Between a gripper's stem and its air block sits a bracket that lets the block be removed from below. Datum: the stem's underside, on the tool axis.

- Stem: 9.96 mm pilot, 12 mm long, which must pass through and enter the block by 3.5 mm. Two M4 threads, 6 mm deep, 15 mm out at 135° and 315°, for M4 × 10 screws with heads 7 mm across and 4 mm high.
- A 3 × 16 mm dowel, held here 15 mm out at 45°, stands 3.5 mm up into the stem and keys the block below.
- Air block: 34 mm along x, 30 mm along y, flat on top. M3 threads in both y faces, 6.5 mm below its top, at x = 0.
- Screw heads at x = ±11 on the block's flange begin 13.5 mm below its top, from y = ±18.7 outward.
- Load: 10 N sideways, 59.5 mm below the block's top.
- Light, wiped clean; 800 a year.

The pilot fixes the web: 12 − 3.5 = 8.5 mm. Screw heads sink 4.3 mm into its underside so that the block can lie flat, which leaves 4.2 mm to clamp and puts 5.8 mm of each M4 screw into the stem.

Two cheeks hang from the web, 30.06 mm apart, so they centre the block along y with 0.06 mm of play. With 36 mm overall they are almost 3 mm thick. Along x, the knock makes 10 × 53 = 530 N mm about the cheek screws; the web takes it 16 mm out, with 33 N. The cheeks end 12 mm below the block's top, 1.5 mm above the flange's screw heads, and taper at 45° to 11 mm wide.

I mill it from 6061-T6 bar, 34 mm wide to match the block, and anodise it. The dowel is pressed into a 2.98 mm hole and leaves 4 mm standing below as the key.

The model, in OpenSCAD:

```openscad
// Bracket. A saddle that hangs from z = 0.

$fn = 96;

eps = 0.01;
EDGE = 0.4;
REAM_LEAD = 0.3;
CLEAR = [[2, 2.4], [3, 3.4], [4, 4.5], [5, 5.5], [6, 6.6]];
PILOT_D = 10;
PIN_PRESS = 2.98;
FOOT_SCREW = 4;
FOOT_BOLT_R = 15;
FOOT_BOLT_ANGLE = 135;
BRACKET_W = 34;
BRACKET_H = 20.5;
BRACKET_WEB = 8.5;
BRACKET_BEVEL = 2;
BRACKET_D = 36;
CHEEK_END = 11;
CHEEK_SCREW_Z = 15;
// the cheeks centre and clock the air block, which is held up against the web while their screws are tightened
CHEEK_PLAY = 0.06;
CHEEK_HOLE = 3.2;
FOOT_CBORE = 7.5;
FOOT_CBORE_DEPTH = 4.3;
BLOCK_D = 30;

function polar(radius, angle) = radius * [cos(angle), sin(angle)];

FOOT_HOLES = [for (turn = [0, 180]) polar(FOOT_BOLT_R, FOOT_BOLT_ANGLE + turn)];
FOOT_DOWEL_ANGLE = FOOT_BOLT_ANGLE - 90;
FOOT_DOWEL = polar(FOOT_BOLT_R, FOOT_DOWEL_ANGLE);

// A through hole down from z = 0, with its lead-in.
module hole_tool(d, depth, lead = EDGE) {
    translate([0, 0, -depth - eps])
        cylinder(d = d, h = depth + 2 * eps);
    translate([0, 0, -lead])
        cylinder(r1 = d / 2, r2 = d / 2 + lead + eps, h = lead + eps);
}

// A screw's hole up through the web, with its head sunk in the underside.
module foot_hole() {
    translate([0, 0, -BRACKET_WEB - eps]) {
        cylinder(d = lookup(FOOT_SCREW, CLEAR), h = BRACKET_WEB + 2 * eps);
        cylinder(d = FOOT_CBORE, h = FOOT_CBORE_DEPTH + eps);
    }
}

taper = (BRACKET_W - CHEEK_END) / 2;

module cheek() {
    polygon([
        [-BRACKET_W / 2, 0],
        [-BRACKET_W / 2, taper - BRACKET_H],
        [-CHEEK_END / 2, -BRACKET_H],
        [CHEEK_END / 2, -BRACKET_H],
        [BRACKET_W / 2, taper - BRACKET_H],
        [BRACKET_W / 2, 0]
    ]);
}

module bracket() {
    difference() {
        rotate([90, 0, 0])
            linear_extrude(height = BRACKET_D, center = true)
                cheek();

        // bevels along the top edges
        for (side = [-1, 1])
            translate([0, side * BRACKET_D / 2, 0])
                rotate([45, 0, 0])
                    cube([BRACKET_W + 2 * eps, BRACKET_BEVEL * sqrt(2), BRACKET_BEVEL * sqrt(2)], center = true);

        // room for the block between the cheeks
        translate([-BRACKET_W / 2 - eps, -(BLOCK_D + CHEEK_PLAY) / 2, -BRACKET_WEB - BRACKET_H])
            cube([BRACKET_W + 2 * eps, BLOCK_D + CHEEK_PLAY, BRACKET_H]);

        hole_tool(PILOT_D, BRACKET_WEB);

        translate(FOOT_DOWEL)
            hole_tool(PIN_PRESS, BRACKET_WEB, lead = REAM_LEAD);

        for (at = FOOT_HOLES)
            translate(at)
                foot_hole();

        // cheek screws
        translate([0, 0, -CHEEK_SCREW_Z])
            rotate([90, 0, 0])
                cylinder(d = CHEEK_HOLE, h = BRACKET_D + 2 * eps, center = true);
    }
}

bracket();
```
